Return path for the flux of a four-pole outer-rotor motor, and the link from its magnet to a plastic impeller; 200,000 a year.

- Magnet ring: 19.56 mm outside, 1 mm thick, 10 mm long, glued inside. It must stop against something at its inner end. Its other end should lie about 0.5 mm inside the open rim, leaving a step for balancing putty and letting the field reach a sensor outside.
- Flux to carry round between poles: 24 µWb.
- Impeller hub: a centring bore of 21.52 mm that should grip lightly. Three plastic pegs, 1.5 mm in diameter at radius 6.2, come through the closed end and are melted to 2.8 mm heads, which need a flat seat.
- A 3 mm shaft and a spring 4 mm outside pass through the centre.
- Up to 20,000 rpm, in room air.

Low-carbon steel DC01 carries flux well and draws well, so the yoke is a cup drawn from a round blank, pierced, then zinc plated.

The wall is 1.0 mm. Over 13.5 mm of height, 24 µWb gives 1.8 T; at 0.8 mm it would be 2.2 T, and the steel would saturate. The outside is 21.6 mm, which grips the hub's bore by 0.08 mm, and the inside is 19.6 mm, which leaves 0.04 mm for the magnet's glue.

The inner corner radius is 2 mm, twice the thickness, to suit drawing. The magnet stops on that curve, but not where it begins: with 0.02 mm of play all round, a sharp-edged ring goes 0.28 mm further in. The height drawn is 0.5 of step, 10 of magnet, 2 of corner and 1 of bottom, so the step comes out at 0.78 mm, which misses the need. The cup must be made 13.2 mm high: that leaves 0.48 mm of step, and the wall still carries the flux at 1.8 T. The sensor must be tried with the magnet 0.28 mm further off.

The peg holes are 1.8 mm. The melted heads reach out to radius 7.6, just within the flat bottom, which ends at 7.8. The 5.5 mm centre hole clears the spring by 0.75 mm all round.

CAD program (FreeCAD, mm):

```python
"""Yoke. A drawn cup, bottom on z = 0."""

import math

import FreeCAD as App
import Part
from FreeCAD import Vector

YOKE_D, YOKE_T, YOKE_H, YOKE_R, YOKE_HOLE = 21.6, 1, 13.5, 2, 5.5  # the wall carries half a pole's 24 uWb at 1.8 T
STAKES = 3
STAKE_R = 6.2
STAKE_HOLE = 1.8


def rounded_cylinder(radius, z, fillet):
    """A cylinder from z up to the rim, its bottom edge rounded."""
    body = Part.makeCylinder(radius, YOKE_H - z, Vector(0, 0, z))
    bottom = [e for e in body.Edges if abs(e.CenterOfMass.z - z) < 1e-6]
    return body.makeFillet(fillet, bottom)


outside = rounded_cylinder(YOKE_D / 2, 0, YOKE_R + YOKE_T)
inside = rounded_cylinder(YOKE_D / 2 - YOKE_T, YOKE_T, YOKE_R)
yoke = outside.cut(inside)

holes = [Part.makeCylinder(YOKE_HOLE / 2, YOKE_H)]
for i in range(STAKES):
    a = 2 * math.pi * i / STAKES
    holes.append(
        Part.makeCylinder(STAKE_HOLE / 2, YOKE_H, Vector(STAKE_R * math.cos(a), STAKE_R * math.sin(a), 0))
    )
yoke = yoke.cut(holes)

result = yoke
Part.show(result)
```
